The cable terminal of a 400 A fuse base is an M10 stud standing in a copper strip. The installer has one spanner and can't reach behind the strip.

- Strip: 3 mm thick, yielding at about 240 MPa, with a plain 10.5 mm hole. The stud goes in from the rear before the base is assembled.
- On the rear face, two ridges 1.4 mm high run past the hole. Their 45 degree flanks start 16.4 mm apart, with 1 mm radii at the foot.
- On the front, from the strip outward: a lug or bar up to 10 mm thick with a 10.5 mm hole, a 2 mm washer, a 2.2 mm spring washer and an 8.4 mm nut.
- Tightening torque 32 N m, so about 16 kN of tension and 17 N m in the thread.
- The stud may neither turn nor drop back when the nut is off.
- Behind the strip, up to 24 mm is free.
- Dry cabinet air; 120,000 a year.

At 16 kN the thread sees 16,000 / 58 = 276 MPa of tension, and about 360 MPa once the 17 N m of torsion is added. Class 5.8 yields at 420, which leaves too little for a greased thread, where the same torque pulls harder, so the bolt is hardened to 8.8. At this volume it is cold headed and its thread is rolled, then it is zinc plated.

A straight knurl under the head, with crests at 11 mm, is pressed into the 10.5 mm hole. It stops the bolt turning or dropping back. The neck is 2.8 long, shorter than the strip is thick, so the lug clamps on copper and never on the knurl.

The hexagonal head, 16 across flats, fits between the ridges' flanks, just touching the start of their foot radii, and bears on 135 mm²: 118 MPa, half the copper's yield. It is 6.4 high.

The full stack is 3 + 10 + 2 + 2.2 + 8.4 = 25.6 mm. A length of 30 leaves 4.4 past the nut, including the chamfered tip.

The part in OpenSCAD (millimetres):

```openscad
// Terminal bolt.

$fn = 96;

T = 3;
BOLT_HOLE = 10.5;
BOLT_D = 10;
BOLT_PITCH = 1.5;
BOLT_L = 30;
BOLT_CHAMFER = 1.2;
BOLT_HEAD_H = 6.4;
HEX_AF = 16;
HEX_REACH = 9.4;
HEX_CHAMFER = 0.8;
// a straight knurl, its crests at 11, is pressed into the strip: the bolt neither turns nor drops back
NECK_D = BOLT_HOLE + 0.1;
NECK_L = T - 0.2;
// the thread is rolled on this blank, up to here
BLANK_D = BOLT_D - 0.65 * BOLT_PITCH;
THREAD_Z = NECK_L + 2 * BOLT_PITCH;
eps = 0.01;

BOLT_NECK = [[BLANK_D / 2, -NECK_L - BOLT_PITCH], [NECK_D / 2, -NECK_L], [NECK_D / 2, eps]];
BOLT_TIP = [[0, 0.5 - BOLT_L], [1.5, 0.5 - BOLT_L], [3, -BOLT_L], [BOLT_D / 2 - BOLT_CHAMFER, -BOLT_L]];  // cupped

// A hexagon of the M10 spanner size, with its top face chamfered.
module hexagon(height) {
    intersection() {
        cylinder(r = HEX_AF / 2 / cos(30), h = height + eps, $fn = 6);
        rotate_extrude()
            polygon([
                [0, -eps],
                [HEX_REACH, -eps],
                [HEX_REACH, height - HEX_CHAMFER],
                [HEX_AF / 2, height],
                [0, height]
            ]);
    }
}

module bolt() {
    rotate_extrude()
        polygon(concat(
            BOLT_TIP,
            [
                [BOLT_D / 2, BOLT_CHAMFER - BOLT_L],
                [BOLT_D / 2, -THREAD_Z],
                [BLANK_D / 2, -THREAD_Z]
            ],
            BOLT_NECK,
            [[0, eps]]
        ));
    hexagon(BOLT_HEAD_H);
}

bolt();
```
